While an armature is wound, a cap covers its commutator. It bares one hook on each side for the wire, and later the spare lead is torn off against it.

- Datum: the cap's lower end, level with the underside of the hooks.
- Commutator: 12 mm across and 12 high, with 12 hooks at 30°. Each is 1.2 wide, 2 high, and 14.8 mm across the tips.
- A sleeve with an 18 mm bore slides over the cap, and rises 8 mm to bare the hooks.
- The cap hangs on a stem with an M10 x 1 thread. The stem's end is 30 mm above the datum, and its 12 mm shoulder seats at 40 mm.
- Copper wire up to 0.65 mm must pass round the hook. It breaks at 80 N, close beside it.
- Wire rubs here on every rotor. 80 a year.

Rubbing wire and a cutting edge call for a hard skin, and the wall is only 1.2 mm thick. Quenching could warp that, so I turn the cap from 31CrMoV9 and nitride it, grinding before and after.

Outside it is 17.75 mm, which leaves 0.125 mm a side in the sleeve. The 15.4 mm bore clears the hooks and runs 28 mm up, where the thread for the stem begins.

Notches 8 mm wide and 7 high face each way. They leave 3.4 mm beside the hook and 5 mm above it, and the sleeve's 8 mm rise uncovers them. Two flats, 13.4 mm apart, cross the notches. The neighbouring hooks' corners reach 7.4 cos 30° + 0.6 sin 30° = 6.7 mm from the axis, level with the flats, so only the chosen hook stands out, by 0.7 mm.

At the notch's sides, flat and bore almost meet. That thin edge breaks the lead.

The model, in CadQuery:

```python
"""Inner shield."""

import cadquery as cq

SIDES = (-1, 1)
TANG_D = 15
SHIELD_END = 222
SHIELD_NOTCH = (8, 7)
BAR_Z = (482, 495)
STEM_Z = (SHIELD_END + 40, BAR_Z[1] + 21)
STEM_FOOT = SHIELD_END + 30
INNER_SHIELD_D = 17.75
NOTCH_FLATS = 13.4


def make_inner_shield():
    """It covers the tangs, and one stands out of the flat at each notch. Flat and bore almost meet in a cutting edge, on which the lead is broken off beside its tang. The shield's lower end, the brief's datum, is at z = 222."""
    end = cq.Workplane("XY", origin=(0, 0, SHIELD_END))
    return (
        end.circle(INNER_SHIELD_D / 2)
        .extrude(STEM_Z[0] - SHIELD_END)
        .edges("<Z or >Z")
        .chamfer(0.3)
        .copyWorkplane(end)
        .circle((TANG_D + 0.4) / 2)
        .cutBlind(STEM_FOOT - 2 - SHIELD_END)
        .copyWorkplane(end)
        .circle(10 / 2)  # M10 x 1 for the stem
        .cutBlind(STEM_Z[0] - SHIELD_END)
        .copyWorkplane(end)
        .rect(SHIELD_NOTCH[0], 2 * INNER_SHIELD_D)
        .cutBlind(SHIELD_NOTCH[1])
        .copyWorkplane(end)
        .pushPoints([(0, s * NOTCH_FLATS * 3 / 4) for s in SIDES])
        .rect(2 * INNER_SHIELD_D, NOTCH_FLATS / 2)
        .cutBlind(SHIELD_NOTCH[1])
    )


result = make_inner_shield()
```
